If an arm drive runs away, a crush buffer on the moving link strikes this pin, which stands in the cheek of a robot's cast turret. The cheek is 80 mm thick, with a 50 mm bore right through. The buffer is 50 mm across, and its axis passes 65 mm inside the cheek's inner face; it pushes square to the pin with up to 110 kN. A swinging arm passes 90 mm inside that face. The pin goes in from the inside and must not work its way outward. An M8 set screw in the cheek's front edge, halfway through its thickness, bears on the shank and keeps the pin from sliding back inward. The yearly need is 600.

This is a cantilever that is hit hard but seldom. At the cheek's face the bending is 110 kN × 65 mm = 7.15 kN m. On the 50 mm shank that makes about 580 MPa, so mild steel is out; toughened 42CrMo4 stays below its yield of about 650.

The free end is 56 across and 85 long. It stops 5 short of the swinging arm and still lies under most of the buffer's width. The step down to the shank forms a shoulder that seats on the cheek's inner face and keeps the pin from moving outward. Inward, toward the arm, only the cheek's set screw holds it, so that screw must be tight before the arm moves.

The shank runs the full 80 of the cheek, which spreads the couple over the longest possible seat. It is 0.04 under the bore, so it slides in by hand and can be changed after a crash. Two diameters, chamfered ends and one small radius are all there is to turn. The radius, of 0.8, is at the foot of the shoulder, just where the shank comes within about a tenth of its yield and a sharp corner could start a crack. The bore's inner edge needs a chamfer of 1 to clear it, or the shoulder would ride on the radius instead of seating; that chamfer is asked of the turret's designer, for both cheeks.

The model, in build123d:

```python
"""Stop pin. z runs outward from the robot's middle plane: the cheek's inner face lies at z = 195, its outer face at 275."""

import math
from typing import NamedTuple
from build123d import *

PITCH = {3: 0.5, 4: 0.7, 5: 0.8, 6: 1, 8: 1.25, 10: 1.5, 12: 1.75, 14: 2, 16: 2, 20: 2.5, 32: 1.5}
CENTRE = [(0, 0)]


class Turned(NamedTuple):
    """A turned piece: steps (diameter, from, to) along z, outside and inside, and fillets (diameter, z, radius) at the foot of shoulders."""

    outside: list
    inside: list = []
    fillets: list = []


def polar(radius, angle, about=(0, 0)):
    return about[0] + radius * math.cos(math.radians(angle)), about[1] + radius * math.sin(math.radians(angle))


def corner(x, y, radius=0):
    """An outline turns at this point, rounded."""
    return x, y, 0, radius


LEAD, SEAL_LEAD = 0.6, 2  # depth of broken edges and of the lead-in at seats and shaft ends, and where an O-ring enters
SLIP = 0.04
CHEEK_OUT = 275
CHEEK_IN = 195
STOP_D = 50
STOP_HEAD_D = 56
STOP_FILLET = 0.8  # at the foot of the shoulder, where the shank is bent most; a chamfer of 1 on the bore's inner edge clears it
STOP_PIN = Turned([(STOP_HEAD_D, 110, CHEEK_IN), (STOP_D - SLIP, CHEEK_IN, CHEEK_OUT)], fillets=[(STOP_D - SLIP, CHEEK_IN, STOP_FILLET)])


def arcs(nodes, inset=0):
    """The arcs of an anticlockwise outline: centre, radius (negative where hollow), heading in, turn. Straights join them."""
    headings = [math.degrees(math.atan2(b[1] - a[1], b[0] - a[0]) + math.asin((a[2] - b[2]) / math.dist(a[:2], b[:2]))) for a, b in zip(nodes, nodes[1:] + nodes[:1])]
    found = []
    for k, (x, y, radius, rounding) in enumerate(nodes):
        heading, centre = headings[k - 1], (x, y)
        turn = (headings[k] - heading) % 360
        if not radius:
            turn = (turn + 180) % 360 - 180
            radius = math.copysign(rounding, turn)
            centre = polar(radius, heading + 90, polar(-radius * math.tan(math.radians(turn / 2)), heading, centre))
        found.append((centre, radius - inset, heading, turn))
    return found


def outline(nodes, inset=0):
    """The face inside an outline of hubs and corners."""
    points = [[polar(radius, heading - 90 + turn * share, centre) for share in (0, 0.5, 1)] for centre, radius, heading, turn in arcs(nodes, inset)]
    edges = []
    for (start, middle, end), following in zip(points, points[1:] + points[:1]):
        if math.dist(start, end) > 1e-4:
            edges.append(Edge.make_three_point_arc(start, middle, end))
        if math.dist(end, following[0]) > 1e-4:
            edges.append(Edge.make_line(end, following[0]))
    return Face(Wire(edges))


def spun(points, at=CENTRE, plane=Plane.XY, mode=Mode.ADD):
    """A section of (radius, z) points or corners, revolved."""
    solid = Solid.revolve(Plane.XZ * outline([p if len(p) == 4 else corner(*p) for p in points]), 360, Axis.Z)
    add([plane.location * Pos(x, y) * solid for x, y in at], mode=mode)


def machine(cuts):
    """Takes machined features out of the piece. Threads are plain, with the tap drill running on."""
    for c in cuts.values():
        r, down = c.d / 2, math.copysign(1, c.floor - c.mouth)
        wall = [(r, c.mouth), (r, c.floor)]
        if c.kind in ("rim", "brim"):
            free = LEAD if c.kind == "rim" else -LEAD
            spun([(r - free, c.mouth), (r + free, c.mouth), (r + free, c.floor + down * LEAD)], c.at, c.plane, Mode.SUBTRACT)
            continue
        if c.sealed:
            wall = [(r + SEAL_LEAD * math.tan(math.radians(30)), c.mouth), (r, c.mouth + down * SEAL_LEAD), (r, c.floor)]
        elif c.kind in ("seat", "ream"):
            wall = [(r + LEAD, c.mouth), (r, c.mouth + down * LEAD), (r, c.floor)]
        elif c.kind == "sink":
            wall = [(r, c.mouth), (1, c.mouth + down * (r - 1))]
        elif c.kind == "thread" and not c.through:
            core = r - PITCH[c.d] / 2
            wall += [(core, c.floor), (core, c.floor + down * 3 * PITCH[c.d])]
        point = 0.3 * c.d if c.kind in ("hole", "ream") and not c.through else 0  # the drill's
        spun([(0, c.mouth), *wall, (0, wall[-1][1] + down * point)], c.at, c.plane, Mode.SUBTRACT)


def contour(steps, side):
    """(radius, z) along turned steps, outside (1) or inside (-1), with a lead-in at each end and shoulder."""
    points = []
    for k, (d, low, high) in enumerate(steps):
        r, edge = d / 2, d / 2 - side * LEAD
        before, after = [not 0 <= n < len(steps) or side * (d - steps[n][0]) > 3.5 for n in (k - 1, k + 1)]
        points += [(edge, low), (r, low + LEAD)] if before else [(r, low)]
        points += [(r, high - LEAD), (edge, high)] if after else [(r, high)]
    return points


shape = STOP_PIN
cuts = {}

rounding = {(d / 2, z): radius for d, z, radius in shape.fillets}
with BuildPart() as part:
    for steps, side, mode in ((shape.outside, 1, Mode.ADD), (shape.inside, -1, Mode.SUBTRACT)):
        if steps:
            spun([(0, steps[0][1]), *[corner(*point, rounding.get(point, 0)) for point in contour(steps, side)], (0, steps[-1][2])], mode=mode)
    machine(cuts)

result = part.part
```
